- Hides the steel lug and the caster's nut at each corner of a 110 kg hospital cart, and takes knocks from shoes and door frames.
- Datum: the caster's stem axis, and the skirt's lower edge, 132 mm above the floor.
- Lug: 8 mm plate, top face 26 mm above the datum, 88 mm wide, reaching 26 mm outboard. It has two 4.5 mm holes, 34 mm either side of the stem, open from below.
- Caster nut: 35 mm across, up to 38 mm above the datum.
- Base cover beside it: its wall stands 41.5 mm inboard of the stem at the datum, leans 3° inward going up, and tops out at 65 mm, with a 6 mm round along its top edge. Its corners are rounded by 12 mm, so the wall is straight for only 54 mm from a rear stem toward the cart's end, and 56 mm from a front one. The tops should be flush.
- Room: 60 mm outboard of the stem, 150 mm along the cart. The wheel turns 7 mm below the datum.
- Wiped daily with disinfectant.
- 400 a year, one shape for all corners.

Four hundred a year of one shape pays for a simple mould, so the cover is injection moulded in flame-retardant ABS. It is a 3 mm hood, open below and toward the base cover, so a two-plate tool releases it without slides. The outer walls lean 3°. The open edge leans with the base cover's wall and leaves a 0.5 mm joint where that wall is straight; along the top, the neighbour's round widens it to a groove 6 mm across. The root is 108 mm wide because the wall runs straight for only 54 mm beside a rear stem. A root of 132 mm would run 12 mm past the straight wall at the rear corners and 10 mm at the front ones, and there the joint would gape to 5 and 4 mm.

The hood is 108 mm wide at the root, 96 mm at the tip and 46 mm outboard of the stem; its 16 mm outer corners let a glancing shoe or door frame slide off. It is 65 mm high, flush with its neighbour.

Two bosses hang from the roof, 34 mm either side of the stem, and end on the lug, 26 mm up. Tapping screws from below then leave no head in sight. The bosses grow from 8 to 9.3 mm toward the roof, and their 3.3 mm holes narrow slightly, both for release. A 1 mm fillet rounds each boss's root.

The bosses are too weak for a door frame met head-on, for the end walls stand within 5° of square and nothing slides off them. A 110 kg cart that stops from 0.5 m/s within 10 mm pushes with 1400 N. At 220 N each boss takes 110 N, and 110 N x 18 mm over its 49 mm³ already make the 40 MPa at which ABS yields. By then the hood has shifted by only 40 x 36² / (6 x 2300 x 4) = 0.9 mm, at a modulus of 2300 MPa, and the brief's lug ends 3 to 6 mm short of the end walls. Ribs across that gap would crush, for 1400 N on one of 2 x 8 mm make 88 MPa. So the base plate's designer is asked to cut the lug larger, and the steel then takes the knock. It stays 88 mm wide where it passes the base cover's wall; outboard of that, its edge follows the inside of the hood at 0.5 mm, which makes it 98 mm wide at the root and brings it 41 mm outboard of the stem. Wherever a frame's edge strikes an end wall, it then presses 3 mm of ABS against the plate, and the wall spreads the force over at least 6 mm of the lug's edge: 1400 N on 6 x 8 mm make 29 MPa. Until the lug is cut so, the cover stands a head-on knock of no more than 220 N.

CAD program (build123d, mm):

```python
"""Foot cover."""

import math
from functools import cache
from build123d import *

CASTER_Y = 286
BASE_Y = 244.5
SKIRT_Z = 132
BASE_TOP = 197
FOOT_L, FOOT_TIP, FOOT_Y, FOOT_SCREW = 108, 96, 332, 34  # the base cover's wall is straight for half of FOOT_L beside a rear stem
PLATE_Z = 150
PLATE_T = 8
PLATE_TOP = PLATE_Z + PLATE_T
FOOT_BOSS = (8, 3.3)
COVER_T = 3
DRAFT = 3
POST_L = 36
UP = (0, 0, 1)
ON_TOP = (Align.CENTER, Align.CENTER, Align.MIN)
SIDES = (-1, 1)


def sin(degrees):
    return math.sin(math.radians(degrees))


def cos(degrees):
    return math.cos(math.radians(degrees))


def tan(degrees):
    return math.tan(math.radians(degrees))


def belt(circles):
    """The outline that wraps anticlockwise round circles (x, y, r): r > 0 a boss, r < 0 a fillet, 0 a corner."""
    spans = []
    for (ax, ay, ar), (bx, by, br) in zip(circles, circles[1:] + circles[:1]):
        way = math.atan2(by - ay, bx - ax) + math.asin((ar - br) / math.hypot(bx - ax, by - ay))
        out = Vector(math.sin(way), -math.cos(way))
        spans.append((Vector(ax, ay) + out * ar, Vector(bx, by) + out * br))
    with BuildSketch() as outline:
        with BuildLine():
            for (start, end), (onward, _) in zip(spans, spans[1:] + spans[:1]):
                Line(start, end)
                if (onward - end).length > 1e-6:
                    TangentArc(end, onward, tangent=end - start)
        make_face()
    return outline.sketch


def rounded(points):
    """An anticlockwise polygon (x, y, r) with each corner rounded by its own radius."""
    circles = []
    for before, (x, y, r), after in zip(points[-1:] + points, points, points[1:] + points[:1]):
        here = Vector(x, y)
        back, onward = (Vector(*before[:2]) - here).normalized(), (Vector(*after[:2]) - here).normalized()
        centre = here + (back + onward).normalized() * (r / sin(back.get_angle(onward) / 2))
        circles.append((centre.X, centre.Y, math.copysign(r, onward.cross(back).Z)))
    return belt(circles)


def drawn(outline, depth, edge, inset=0, below=0, draft=DRAFT):
    """The body of a hood with its rim on z = 0; inset by a wall it is the room inside, which may run on below the rim."""
    with BuildPart() as pan:
        with BuildSketch(Plane.XY.offset(-below)):
            add(outline)
            if inset or below:
                offset(amount=below * tan(draft) - inset / cos(draft))
        extrude(amount=depth - inset + below, dir=UP, taper=draft)
        if edge:
            fillet(pan.edges().group_by(Axis.Z)[-1], edge - inset)
    return pan.part


FOOT_JOINT = Plane(origin=(0, BASE_Y - CASTER_Y + 0.5, 0), z_dir=(0, cos(DRAFT), sin(DRAFT)))


def foot_body(inset=0):
    """About the caster's stem, standing out toward +y."""
    root, tip = BASE_Y - CASTER_Y, FOOT_Y - CASTER_Y
    outline = rounded([(-FOOT_L / 2, root - 30, 12), (FOOT_L / 2, root - 30, 12), (FOOT_L / 2, root + 20, 60), (FOOT_TIP / 2, tip, 16),
                       (-FOOT_TIP / 2, tip, 16), (-FOOT_L / 2, root + 20, 60)])
    return drawn(outline, BASE_TOP - SKIRT_Z, 6, inset)


@cache
def make_foot_cover():
    with BuildPart() as foot:
        add(foot_body())
        add(foot_body(COVER_T), mode=Mode.SUBTRACT)
        split(bisect_by=FOOT_JOINT)
        with Locations(*[(side * FOOT_SCREW, 0, PLATE_TOP - SKIRT_Z) for side in SIDES]):  # bosses for two tapping screws
            Cone(FOOT_BOSS[0] / 2, FOOT_BOSS[0] / 2 + POST_L * tan(1), POST_L, align=ON_TOP)
            Cone(FOOT_BOSS[1] / 2, FOOT_BOSS[1] / 2 - POST_L * tan(0.5), POST_L, align=ON_TOP, mode=Mode.SUBTRACT)
        ceiling = foot.faces().filter_by(Plane.XY).sort_by(SortBy.AREA)[-2]
        fillet([edge for root in ceiling.inner_wires() for edge in root.edges()], COVER_T / 3)
    return foot.part


result = make_foot_cover()
```
